A small stepper with a lead screw stands on top of a pipette housing. Its threads are in its own front face, so it can't be screwed down from above; we need the piece between the two.

Datum: motor axis; z = 0 at the motor's face, y rearward.

- Motor: 28 mm square, pilot 22 mm by 2 mm, M2.5 threads 4 mm deep on a 23 mm square.
- Housing: top 34 mm wide, y = -18 to 26. Two 3 mm dowels stand 5 mm proud at x = ±14, y = 0. M3 threads at x = ±6, y = 20.
- The screw's nut, 10 mm across, rises to z = -3.
- The housing's top may lie 7 to 10 mm below the motor's face.

The motor pushes up with 140 N at most. It must come off complete with this piece. Quantity: 100 a year.

The order of work settles the shape: motor to plate from below, then plate to housing from above. I mill it from 7.94 mm aluminium 6061 to the housing's outline, 34 x 44 mm.

The 22.1 mm pilot bore runs right through, since the nut rises into it. Four counterbores, 3 mm deep, sink the M2.5 heads below the underside, and an M2.5 x 8 screw then enters the motor by 3.1 of its 4 mm. The two M3 screws stand behind the motor, where a key reaches them.

Those two screws hold the plate at one end only. The motor's 140 N pries it about the rear edge, 6 mm behind them: 140 x 26 / 6 = 607 N, or 303 N a screw, well within an M3. Blind dowel holes, 5.5 mm deep and 0.03 mm over size, put the motor back in the same place after service.

CAD program (CadQuery, mm):

```python
"""Plunger motor plate. Screwed to the motor's tapped face first, and then dowelled to the body."""

import cadquery as cq

T8 = 7.94
CLEAR = {2: 2.4, 2.5: 2.9, 3: 3.4, 4: 4.5, 5: 5.5, 6: 6.6, 8: 9}
BORE_D = {2: 4.3, 2.5: 5, 3: 6, 4: 7.6, 5: 9.2, 8: 14}  # counterbores for ISO 4762 heads
SLIP = 0.03
LEAD_IN = 0.3
POINT = 0.3  # a drill's point, in diameters

NEMA11 = dict(side=28, length=40, holes=23, pilot=(22, 2), shaft=(4.76, 62))
BODY_X = 17
BODY_Y = (-18, 26)
BODY_TOP = -T8
P_PLATE_DOWELS = [(x, 0, BODY_TOP) for x in (-14, 14)]


def ream(d, depth):
    """For a pin, with a lead-in. A blind hole is drilled on past the reamer."""
    pilot, end = round(d - 0.14, 1), depth + 0.7
    return (
        cq.Workplane("XZ")
        .polyline(
            [
                (0, 0),
                (d / 2 + LEAD_IN, 0),
                (d / 2, LEAD_IN),
                (d / 2, depth),
                (pilot / 2, depth),
                (pilot / 2, end),
                (0, end + POINT * pilot),
            ]
        )
        .close()
        .revolve(360, (0, 0), (0, 1))
    )


part = (
    cq.Workplane("XY")
    .box(2 * BODY_X, BODY_Y[1] - BODY_Y[0], T8, centered=(True, False, False))
    .translate((0, BODY_Y[0], BODY_TOP))
)

# The bore that centres a motor.
part = (
    part.faces(">Z")
    .workplane(origin=(0, 0, 0))
    .hole(NEMA11["pilot"][0] + 0.1)
    .faces(">Z")
    .edges("%CIRCLE")
    .chamfer(LEAD_IN)
)

# Motor screws, M2.5x8
part = (
    part.faces("<Z")
    .workplane(origin=(0, 0, 0))
    .rarray(NEMA11["holes"], NEMA11["holes"], 2, 2)
    .cboreHole(CLEAR[2.5], BORE_D[2.5], 3)
)

# Plate screws, M3x10
part = (
    part.faces(">Z")
    .workplane(origin=(0, 0, 0))
    .pushPoints([(-6, 20), (6, 20)])
    .cboreHole(CLEAR[3], BORE_D[3], 3.2)
)

# Plate dowels
dowel_hole = ream(3 + SLIP, 5.5)
for point in P_PLATE_DOWELS:
    part = part.cut(dowel_hole.translate(point))

result = part
```
